This plate holds the two throwing motors of a ball launcher. Datum: midpoint between the wheels; x rearward, z up, y toward the motors, with the ball's path at y 0.

Wheels of 44.5 mm, 20 wide, turn at (x, z) = (6.5, 40.7) and (-6.5, -40.7). They are centred on y 0 and hollow toward the motors, 32.8 mm inside, with a 10 mm hub that starts at y 4. Motors: 27.7 mm cans, faces at y 7, 10 mm boss, two M2.5 holes 16 apart. They run warm and need air. A ball pushes the wheels apart with up to 18 N, and the gap may open only a few tenths.

The ball body meets the plate at y 25: a 3.4 mm peg at (48.5, 1.5), through screws of 2.9 at (48.5, 36) and (48.5, 48), and one that bites at (61.5, 29.5). Guards stand on y 22, three posts per wheel at radius 26.2, 90° apart, the middle one outward, each held by a 2.2 screw through the plate. A 36 mm cover closes each motor, with a 2.9 screw 28 from the wheel's axis toward the other wheel; its boss meets the plate's at y 33.5. Between the motors the covers form a wire channel, 26 mm wide inside and up to y 38. The ball needs a rail at y 15.5, from (53, -2.5) to (7.5, -16.4). 20,000 a year.

Motor seats, rail and mounting holes have to keep their places relative to each other, so one ABS moulding carries them all. The plate is 3 mm thick, between y 22 and 25.

Each motor sits in a pot with a 28.4 mm bore that reaches into its wheel, which brings the bearing close to the ball. Four airways along each pot let the wheel draw air past the can.

The wheels' spreading force acts more than 20 mm in front of the plate and tries to bend it open. A flat plate some 70 mm wide would let the gap open by about 2 mm. Two ribs on the back, 1.8 mm thick and 12.5 mm deep, run between the motors and bring that to about 0.2 mm.

A tongue and an ear reach into the ball body for the peg and three screws. The rail grows from the front face. Collars behind the wheels narrow the gap that a finger could enter.

CAD program (CadQuery, mm):

```python
"""Head plate.

Drawn lying flat: x is the brief's x - 77.5, y is the brief's z + 212.5, and z is the brief's y reversed.
"""

from math import cos, radians, sin, sqrt, tan
import cadquery as cq

WALL = 2.5
THIN = 2
DRAFT, SLIGHT = 1, 0.6  # degrees, on walls and on ribs and bores
PLAY = 0.2
GAP = 0.3
LEAD_IN = 0.4
BALL_D = 40
PILOT = {2.2: 1.8, 2.9: 2.4, 3.5: 2.9}
CLEAR = {2.2: 2.5, 2.5: 2.9, 2.9: 3.3, 3: 3.4, 3.5: 3.9, 4: 4.5, 6: 6.4}
BOSS = {2.2: 5.2, 2.9: 6.4, 3.5: 7.4}
GROMMET_GRIP = 2


def polar(r, angle, about=(0, 0)):
    return about[0] + r * cos(radians(angle)), about[1] + r * sin(radians(angle))


def grid(xs, ys):
    return [(x, y) for x in xs for y in ys]


def lean(depth, draft=SLIGHT):
    return abs(depth) * tan(radians(draft))


CAN_BOSS = 10
CAN_PITCH = 16
BODY = (-36.5, 34.5, 199, 284)
REST_AT, CHUTE = (0, 231), 17  # centre of the waiting ball; fall of the rails, 3 degrees at full elevation
RAIL_HALF = 15.5
RAIL_DROP = sqrt((BALL_D / 2) ** 2 - RAIL_HALF**2)
TONGUE_X = (-33.2, -24.4)
TONGUE_Z = 266
MOUTH_Z = 242
HEAD_SCREWS, HEAD_PEG, PEG_D = grid([-29], [248.5, 260.5]), (-29, 214), 3.4
EAR, EAR_SCREW, EAR_BOSS_Y = (-26, -11.5, 232, 246.8), (-16, 242), 18  # the head plate's hold in the body
NIP_AT, THROW_UP, WHEEL_SPAN = (-77.5, 212.5), 9, 82.5  # a gap of 38: tyres of 40 Shore A press a ball with 12 to 18 N
WHEELS = [polar(WHEEL_SPAN / 2, way - THROW_UP, NIP_AT) for way in (90, -90)]
WHEEL_TURNS = (-THROW_UP, 180 - THROW_UP)
WHEEL_D = 44.5
PLATE_Y, COLLAR_Y, BAR_HALF, BAR_RIM = 22, 11, 17, (2, 0.8)
MOTOR_FACE_Y, POT_BORE, POT_WALL = 7, 28.4, 1.5  # the motor reaches into the wheel, so its bearing lies 4.5 from the ball's track
POT_VENTS, POT_VENT = 4, (11, 16, 7)  # the wheel draws air along the can: inner and outer radius, width
PLATE_BACK_Y = PLATE_Y + 3
SPINE_X, SPINE_T = 11.6, 1.8  # two ribs in the wire channel keep the wheels from spreading
CHEEK_TOE_X = -74
CHEEK_SOLE = [(-70, 188), (-44, 193.3)]
GUARD_POST_R = 26.2
GUARD_POSTS = [polar(GUARD_POST_R, a) for a in (0, 90, 180)]
CUP_D = 36
BRIDGE_Y = 40
CUP_SCREW, CUP_BOSS_Y = 28, 33.5  # the cover's screw, and where its boss meets the plate's


def rectangle(area, on):
    x0, x1, y0, y1 = area
    return on.center((x0 + x1) / 2, (y0 + y1) / 2).rect(x1 - x0, y1 - y0)


def boss(places, d, z0, z1, draft=SLIGHT):
    """Round bosses of diameter d at z0, which narrow toward z1."""
    height, way = abs(z1 - z0), cq.Vector(0, 0, 1 if z1 > z0 else -1)
    if draft:
        solid = cq.Solid.makeCone(d / 2, d / 2 - lean(height, draft), height, dir=way)
    else:
        solid = cq.Solid.makeCylinder(d / 2, height, dir=way)
    return cq.Workplane("XY", origin=(0, 0, z0)).pushPoints(places).eachpoint(lambda loc: solid.moved(loc))


def bore(places, d, z0, z1, draft=0):
    return boss(places, d, z0, z1, draft)


def pilot(places, screw, z0, z1):
    """Cored holes for thread-forming screws that enter at z0, with a lead-in there."""
    d = PILOT[screw]
    lead_end = z0 + (LEAD_IN if z1 > z0 else -LEAD_IN)
    return bore(places, d, z0, z1, SLIGHT).add(bore(places, d + 2 * LEAD_IN, z0, lead_end, 45))


def rail_at(x, below=0):
    return x, REST_AT[1] + (x - REST_AT[0]) * tan(radians(CHUTE)) - RAIL_DROP / cos(radians(CHUTE)) - below


def rail(x0, x1, below=0):
    return [rail_at(x0, below + THIN), rail_at(x1, below + THIN), rail_at(x1, below), rail_at(x0, below)]


def wheel_frames():
    """Each wheel's axis, turned so that +y points away from the ball."""
    return [cq.Location((at[0], at[1], 0), (0, 0, 1), turn) for at, turn in zip(WHEELS, WHEEL_TURNS)]


def on_wheels(places):
    return [(frame * cq.Location((x, y, 0))).toTuple()[0][:2] for frame in wheel_frames() for x, y in places]


def tongue():
    """The part of the plate's outline that lies in the ball body, from its foot round to the body's mouth."""
    return [(BODY[0], BODY[2] + GAP), (TONGUE_X[1], BODY[2] + GAP), (TONGUE_X[1], TONGUE_Z), (TONGUE_X[0], TONGUE_Z), (TONGUE_X[0], MOUTH_Z), (BODY[0], MOUTH_Z)]


face, back, floor = -PLATE_Y, -PLATE_BACK_Y, WALL - MOTOR_FACE_Y
upper_front, lower_front = (polar(BAR_HALF, 180 - THROW_UP, at) for at in WHEELS)
cup_screws = on_wheels([(0, -CUP_SCREW)])

# a slab whose top face is the plate's outline
plan = (
    cq.Workplane("XY")
    .polyline([upper_front, lower_front, WHEELS[1], CHEEK_SOLE[1], *tongue(), WHEELS[0]])
    .close()
    .extrude(-1)
    .union(rectangle(EAR, cq.Workplane("XY")).extrude(-1))
    .union(cq.Workplane("XY").pushPoints(WHEELS).circle(WHEEL_D / 2).extrude(-1))
)
for frame in wheel_frames():
    across = cq.Workplane(cq.Plane(frame)).slot2D(2 * GUARD_POST_R + 6, 6).extrude(-1)
    outward = cq.Workplane(cq.Plane(frame)).center(0, GUARD_POST_R / 2).slot2D(GUARD_POST_R + 6, 6, 90).extrude(-1)
    plan = plan.union(across).union(outward)
plate = plan.faces(">Z").extrude(face - back, combine=False, taper=DRAFT).translate((0, 0, back))

# collars behind the wheels
plate = plate.union(boss(WHEELS, WHEEL_D - 0.4, face, -COLLAR_Y))
plate = plate.cut(bore(WHEELS, WHEEL_D - 2 * THIN, -COLLAR_Y, face, SLIGHT))

upper_wheel = cq.Workplane(cq.Plane(wheel_frames()[0]))
rim = (-BAR_HALF + 0.1, BAR_RIM[0] - BAR_HALF, 14 - WHEEL_SPAN, -14)
plate = plate.union(rectangle(rim, upper_wheel.workplane(offset=face)).extrude(BAR_RIM[1], taper=DRAFT))
plate = plate.union(boss(WHEELS, POT_BORE + 2 * POT_WALL, face, floor))
plate = plate.union(boss(WHEELS, CUP_D - 2 * THIN - PLAY, back, back - 2, 3))  # locates the cover

spine_end = GROMMET_GRIP + 0.5 - BRIDGE_Y
spine_lean = lean(spine_end - back)
for x in (-SPINE_X, SPINE_X):
    plate = plate.union(
        cq.Workplane(cq.Plane(wheel_frames()[0]))
        .workplane(offset=back)
        .center(x, -WHEEL_SPAN / 2)
        .rect(SPINE_T, WHEEL_SPAN - 20)
        .workplane(offset=spine_end - back)
        .rect(SPINE_T - 2 * spine_lean, WHEEL_SPAN - 20 - 2 * spine_lean)
        .loft()
    )

# a step down from the body's rails
plate = plate.union(
    cq.Workplane("XY", origin=(0, 0, face))
    .polyline(rail(CHEEK_TOE_X + 4, TONGUE_X[1], GAP))
    .close()
    .extrude(-RAIL_HALF - face, taper=SLIGHT)
)
plate = plate.union(boss([EAR_SCREW], BOSS[2.9], face, -EAR_BOSS_Y))
plate = plate.cut(pilot([EAR_SCREW], 2.9, back, -EAR_BOSS_Y))
plate = plate.union(boss(cup_screws, BOSS[2.9], back, -CUP_BOSS_Y))
plate = plate.cut(bore(WHEELS, POT_BORE, back - 2, -MOTOR_FACE_Y, SLIGHT))

inner, outer, width = POT_VENT
for frame in wheel_frames():  # airways along each can, from the motor cover into the wheel
    plate = plate.cut(
        cq.Workplane(cq.Plane(frame))
        .workplane(offset=back - 2)
        .polarArray((inner + outer) / 2, 0, 360, POT_VENTS)
        .rect(outer - inner, width)
        .extrude(floor - back + 2, taper=SLIGHT)
    )

plate = (
    plate.cut(bore(WHEELS, CAN_BOSS + PLAY, -MOTOR_FACE_Y, floor))
    .cut(bore(on_wheels(grid([-CAN_PITCH / 2, CAN_PITCH / 2], [0])), CLEAR[2.5], -MOTOR_FACE_Y, floor))
    .cut(bore(on_wheels(GUARD_POSTS), CLEAR[2.2], back, face))
    .cut(bore(HEAD_SCREWS, CLEAR[2.9], back, face))
    .cut(pilot(cup_screws, 2.9, -CUP_BOSS_Y, back))
    .cut(bore([HEAD_PEG], PEG_D + PLAY, back, face))
)

result = plate
```
